We need the half of a toy's right leg shell that faces the other leg. Datum: the knee axis, in the leg's seam plane. Offsets toward the other leg are positive.

The outer half sends two posts through a drive lever that lies from +3.2 to +6.0. They end at +7.0: one on the knee axis, 6 mm thick and 5.5 past the lever, the other 5.5 mm thick, 5 mm ahead and 18 below. A third post, 5.5 mm, ends at +1.0, 19.6 behind and 25 below. All three have pilots for 2.6 × 8 mm tapping screws. The lever must be clamped between the halves. Behind it, at +3.2, the lower of these two posts has a 7.7 mm shoulder; the post on the knee axis has none there.

The knee plate's 3 mm pegs enter from the front, in the seam plane, 14 above and 12 below. A 3 mm ankle pin through the foot, 57 mm below, ends at +20, and the foot's side is at +14.5. A child may push the foot sideways with 70 N. The body's floor stands at +12.5, from 32 mm above the knee upward, and the toy's centre plane is at +28.5. 100,000 a year.

Screw heads belong on this half, because the other leg hides it. Towers of 8.2 mm meet the outer half's posts, each in a recess, 1 mm deep in all but one. The two upper towers end on the drive lever, the one on the knee axis at +6.0, and their screws close the leg. Only the lower of the two can clamp the lever, against its post's shoulder; on the knee axis nothing backs it. If it too ended at +6.0, with a recess 1.0 mm deep, it wouldn't surely do so: the post stands 1.0 mm past the lever, so post and lever would land together, just as the halves' edges meet at the seam, and a lever moulded 0.05 mm thin would stay loose. A deeper recess alone would free the post's end, but still not grip that thin lever. The lower tower is therefore drawn out to +5.9 and its recess sunk to +7.2, 1.3 mm deep. The tower lands on the lever 0.1 mm before the seam closes, and the post's end stays 0.2 mm clear of the recess's floor. The screw head's seat is at +8.8, with 1.6 mm left under it. The third meets its post at the seam. Each head bears 2.8 mm behind its joint, at the foot of a 5.6 mm well.

The shell is moulded ABS, 1.8 mm thick, drafted from the seam. The thigh narrows toward its top, to about 10.6 mm where the body's floor begins, and so passes it with nearly 2 mm to spare.

At the ankle a boss holds the pin in a blind 3.2 mm hole. The boss ends 0.25 mm from the foot, while the pin has 0.3 mm to the hole's floor. At nominal size a sideways push is therefore taken by the boss's face, but only 0.05 mm before the pin's end. A 40 mm dowel pin may be 0.5 mm too long, or sit off centre, and then its end meets the hole's floor first. The floor bears that: it is 1.5 mm thick, and 70 N shears it with 70 / (π × 3 × 1.5) = 5 MPa, far below the strength of ABS.

The part in CadQuery (millimetres):

```python
"""Right leg inner."""

import math
import cadquery as cq

WALL = 1.8
DRAFT = 1
FINE = 0.6
SCREW_CLEAR = 2.9
HEAD_BORE = 5.6
POST, TOWER, NEST, SEAT = 5.5, 8.2, 1, 2.8  # a post nests in its tower; the screw's head bears SEAT behind the joint
RUN = 0.25
PIVOT = 0.2
SHIN = 57
PEG_HOLE = 3.1
THIGH = [(-38, 17, 22.2, 15.6, 15.2, 0.7, 0.84), (-33, 18, 21.5, 15.2, 14.8, 0.7, 0.84), (-22, 19.5, 18.2, 13.4, 12.8, 0.7, 0.8), (-8, 19.8, 17.6, 11.2, 10.8, 0.7, 0.78), (2, 19.2, 17.6, 10.8, 10, 0.7, 0.78),
         (12, 18.6, 17.6, 12.4, 11.2, 0.7, 0.76), (22, 18.2, 17.3, 12.8, 12, 0.7, 0.74), (28, 17.8, 16.2, 10.6, 11.6, 0.72, 0.72), (33, 17.5, 13.9, 8.6, 10.4, 0.72, 0.72), (38, 17, 11.4, 7.6, 9.6, 0.72, 0.72)]
CALF = [(-68, 20, 20, 21.6, 20.4, 0.5, 0.5), (-57, 22, 19, 23.2, 21, 0.5, 0.45), (-45, 24.5, 17, 24, 20.4, 0.5, 0.38), (-33, 26.2, 15.2, 23.8, 19, 0.5, 0.3), (-21, 25.8, 13.8, 21.8, 16.6, 0.5, 0.26),
        (-11, 22.8, 11, 17.4, 13.8, 0.5, 0.25), (-5, 17.6, 7, 12.4, 11.4, 0.5, 0.3), (-2, 13, 4, 7, 7, 0.5, 0.3)]
THIGH_TOP, CUFF_Z, CUFF_GROOVES, ANKLE_TAB_R = 35, -33.5, (-26.4, -30), 9
KNEE_BOSS_D, KNEE_BOSS_HALF, ANKLE_BOSS_D, ANKLE_BOSS_HALF = 15, (15.4, 13.8), 11, (24, 21.8)
LEG_SCREWS = [(0, 0), (-5, -18), (19.6, -25)]
LEG_LEVER_U = -6
CLAMP_LEAD, CLAMP_NEST = 0.1, 1.2  # the lower tower stands out from the joint, to grip the lever before the seam closes; its recess, from the joint, clears the post's end
KNEE_PAD, KNEE_PLATE, KNEE_PLATE_W, KNEE_PEGS = 18.3, [(-21.6, -19.5), (-24, -2), (-21.6, 21)], (14.6, 17.8, 16), (-12, 14)
ANKLE_W = 29
ANKLE_PIN = 3


def polar(r, angle, at=(0, 0)):
    return (at[0] + r * math.cos(math.radians(angle)), at[1] + r * math.sin(math.radians(angle)))


FACE = cq.Plane.named("XZ")  # faces the front
SIDE = cq.Plane.named("YZ")
UPRIGHT = cq.Plane((0, 0, 0), (0, 0, 1), (1, 0, 0))


def pins(plane, places, d, start, end, draft=DRAFT):
    """Round posts or holes square to a plane: d across at start, and wider toward end by the draft."""
    length = abs(end - start)
    far = d / 2 + length * math.tan(math.radians(draft))
    foot, way = cq.Vector(0, 0, start), cq.Vector(0, 0, math.copysign(1, end - start))
    pin = cq.Solid.makeCone(d / 2, far, length, foot, way) if draft else cq.Solid.makeCylinder(d / 2, length, foot, way)
    return cq.Workplane(plane).pushPoints(places).eachpoint(lambda at: pin.moved(at), True)


def section(row, tilt, lean):
    """Half an outline across X, standing just below z = 0. It leans in from the seam for draft, and an end section tilts for the same reason."""
    x, behind, ahead, high, full_behind, full_ahead = row
    middle, half, foot = (ahead - behind) / 2, (ahead + behind) / 2, -0.1
    lean = min(lean * high, half / 3)
    quarters = [[(way * half, foot), (way * (half - lean * (0.05 + 0.7 * full) - half * max(0.25 - full, 0)), high * max(0.05 + 0.7 * full, 0.225)), (way * (half - lean) * (0.3 + 0.7 * full), high)] for way, full in ((1, full_ahead), (-1, full_behind))]
    poles = [cq.Vector(x + tilt * z, middle + y, z) for y, z in quarters[0] + [(0, high)] + quarters[1][::-1]]
    # the points where the cubic with these poles passes its knots
    a, b, c, d, e, f, g = poles
    points = [a, b * (1 / 4) + c * (7 / 12) + d * (1 / 6), c * (1 / 6) + d * (2 / 3) + e * (1 / 6), d * (1 / 6) + e * (7 / 12) + f * (1 / 4), g]
    curve = cq.Edge.makeSpline(points, tangents=[(b - a) * 3, (g - f) * 3], parameters=[0, 1, 2, 3, 4], scale=False)
    return cq.Wire.assembleEdges([curve, cq.Edge.makeLine(g, a)])


def even(rows, count):
    """Rows at even steps, on curves that pass through the given ones and never overshoot them."""
    steps = [math.hypot(b[0] - a[0], max(abs(v - u) for u, v in zip(a[1:4], b[1:4]))) for a, b in zip(rows, rows[1:])]
    rates = [[(v - u) / h for u, v in zip(a, b)] for a, b, h in zip(rows, rows[1:], steps)]
    slopes = [rates[0], *([2 * p * q / (p + q) if p * q > 0 else 0 for p, q in zip(a, b)] for a, b in zip(rates, rates[1:])), rates[-1]]
    out = []
    for i in range(count):
        s, k = i * sum(steps) / (count - 1), 0
        while k < len(steps) - 1 and s > steps[k]:
            s, k = s - steps[k], k + 1
        t, h = s / steps[k], steps[k]
        out.append([(1 + 2 * t) * (1 - t) ** 2 * a + t * (1 - t) ** 2 * h * p + t * t * (3 - 2 * t) * b + t * t * (t - 1) * h * q for a, b, p, q in zip(rows[k], rows[k + 1], slopes[k], slopes[k + 1])])
    return out


def row_at(rows, x):
    """The row at x, straight between its neighbours."""
    x = min(max(x, rows[0][0]), rows[-1][0])
    a, b = next((a, b) for a, b in zip(rows, rows[1:]) if x <= b[0])
    return [u + (v - u) * (x - a[0]) / (b[0] - a[0]) for u, v in zip(a, b)]


def inset(rows, wall, shut):
    """The rows of a surface that lies a wall further in. It runs past an end that isn't shut."""
    first, last = (rows[k][0] + way * (wall if shut[k] else -wall / 2 - 0.2) for k, way in ((0, 1), (-1, -1)))
    ball = [polar(wall, angle) for angle in range(0, 181, 10)]
    out = []
    for row in rows:
        x = first + (row[0] - rows[0][0]) * (last - first) / (rows[-1][0] - rows[0][0])
        near = [(row_at(rows, x + dx), dy) for dx, dy in ball]
        out.append([x, *(min(r[i] - dy for r, dy in near) for i in (1, 2, 3)), *row_at(rows, x)[4:]])
    return out


def hull(rows, plane, wall=0, shut=(True, True), count=16):
    """Half of a smooth body, lofted along the plane's x through rows (x, behind, ahead, high, fullness behind, fullness ahead) and standing on the plane."""
    if wall:
        rows = inset(even(rows, 60), wall, shut)
    rows = even(rows, count)
    draft, wires = math.tan(math.radians(1.5 * DRAFT)), []
    for k, row in enumerate(rows):
        a, b = rows[max(k - 1, 0)], rows[min(k + 1, len(rows) - 1)]
        steep = min(math.hypot(1, max(abs(b[1] - a[1]), abs(b[2] - a[2])) / (b[0] - a[0])), 2)
        place = (row[0] - rows[0][0]) / (rows[-1][0] - rows[0][0])
        wires.append(section(row, draft * (shut[0] * (1 - place) - shut[1] * place), draft * steep).moved(plane.location))
    above = cq.Workplane(plane).rect(200, 200).extrude(60)
    return cq.Workplane(obj=cq.Solid.makeLoft(wires)).intersect(above)


def screw_towers(plane, places, reach, thigh, calf):
    """The towers that the posts nest in."""
    return pins(plane, places, TOWER, 0, reach, 0.7).intersect(thigh.union(calf))


def screw_wells(plane, places):
    """The well that a screw's head goes down."""
    return pins(plane, places, HEAD_BORE, SEAT, 45, FINE)


def screw_ways(plane, places, nest=NEST):
    """Nest, clearance hole and well of a tower."""
    return (
        pins(plane, places, POST + 0.15, nest, -1, 3)
        .union(pins(plane, places, SCREW_CLEAR, nest, SEAT, 0))
        .union(screw_wells(plane, places))
    )


def leg_bodies(inner, wall=0):
    """Thigh with the front of the shin, and the calf."""
    thigh, calf = ([(*row[:3], row[3 + inner], *row[5:]) for row in rows] for rows in (THIGH, CALF))
    return hull(thigh, UPRIGHT, wall, shut=(False, False)), hull(calf, UPRIGHT, wall, shut=(False, True))


def leg_profile():
    """The leg seen from the side: an arc over the thigh, the cuff, and the tab that reaches down to the ankle."""
    ankle, amount = (0, -SHIN), 30
    outline = (
        cq.Workplane("YZ", origin=(-1, 0, 0))
        .moveTo(*polar(THIGH_TOP, 45))
        .threePointArc(polar(THIGH_TOP, 90), polar(THIGH_TOP, 135))
        .lineTo(-30, CUFF_Z)
        .lineTo(-13, CUFF_Z)
        .lineTo(-10.6, CUFF_Z - 2.4)
        .lineTo(*polar(ANKLE_TAB_R, 185, ankle))
        .threePointArc(polar(ANKLE_TAB_R, 257.5, ankle), polar(ANKLE_TAB_R, 330, ankle))
        .lineTo(21, CUFF_Z - 4.4)
        .lineTo(32, CUFF_Z - 3)
        .close()
        .val()
    )
    # lofted to an offset outline, so that the inner corners stay sharp along the draft
    far = outline.offset2D(-amount * math.tan(math.radians(FINE)), "intersection")[0].moved(cq.Location((amount, 0, 0)))
    return cq.Workplane(obj=cq.Solid.makeLoft([outline, far]))


def knee_seat():
    (_, low), (_, ridge), (_, high) = KNEE_PLATE
    half = [(w / 2, z) for w, z in zip(KNEE_PLATE_W, (low, ridge, high))]
    return (
        cq.Workplane("XZ", origin=(0, -KNEE_PAD, 0))
        .polyline(half + [(-x, z) for x, z in half[::-1]])
        .close()
        .extrude(-8)
        .edges("|Y")
        .edges("<Z or >Z")
        .fillet(3.4)
        .intersect(cq.Workplane("YZ").rect(2 * KNEE_PAD, 80).extrude(12, taper=FINE))
    )


def knee_peg_holes():
    return pins(FACE, [(0, z) for z in KNEE_PEGS], PEG_HOLE, 14, KNEE_PAD + 1, 0)


def leg_half(inner):
    """What both halves share, hollow: thigh, calf, cuff grooves, knee boss, the knee plate's seat and the ankle's socket."""
    ankle, boss, tab = [(0, -SHIN)], KNEE_BOSS_HALF[inner], ANKLE_BOSS_HALF[inner]
    thigh, calf = leg_bodies(inner)
    half = thigh.union(calf)

    thigh_core, calf_core = leg_bodies(inner, 0.6)
    for z in CUFF_GROOVES:
        groove = cq.Workplane("YZ", origin=(-1, 0, z)).rect(70, 0.9).extrude(45, taper=-FINE)
        half = half.cut(groove.cut(thigh_core).cut(calf_core))

    half = (
        half.union(knee_seat())
        .union(pins(SIDE, [(0, 0)], KNEE_BOSS_D, boss, 6, 3))
        .union(pins(SIDE, ankle, ANKLE_BOSS_D, tab, tab - 3, 8))
    )
    for room in leg_bodies(inner, WALL):
        half = half.cut(room)
    return (
        half.cut(pins(SIDE, [(0, 0)], KNEE_BOSS_D - 2 * WALL, boss - WALL, 5))
        .intersect(leg_profile())
        .union(pins(SIDE, ankle, ANKLE_PIN + 4, ANKLE_W / 2 + RUN, tab - 1.5))
        .cut(pins(SIDE, ankle, ANKLE_PIN + PIVOT, 20.3, 5, FINE))
        .cut(knee_peg_holes())
    )


def make_right_leg_inner():
    knee, clamp, calf = ([at] for at in LEG_SCREWS)
    boss = KNEE_BOSS_HALF[True]
    joint = cq.Plane.named("YZ", (-LEG_LEVER_U, 0, 0))
    clamp_joint = cq.Plane.named("YZ", (-LEG_LEVER_U - CLAMP_LEAD, 0, 0))
    bodies = leg_bodies(True, WALL / 2)
    return (
        leg_half(inner=True)
        .union(pins(joint, knee, TOWER, 0, boss + LEG_LEVER_U - 1))
        .union(screw_towers(clamp_joint, clamp, 20, *bodies))
        .union(screw_towers(SIDE, calf, 22, *bodies))
        .cut(screw_ways(joint, knee))
        .cut(screw_ways(joint, clamp, CLAMP_NEST))
        .cut(screw_ways(SIDE, calf))
    )


result = make_right_leg_inner()
```
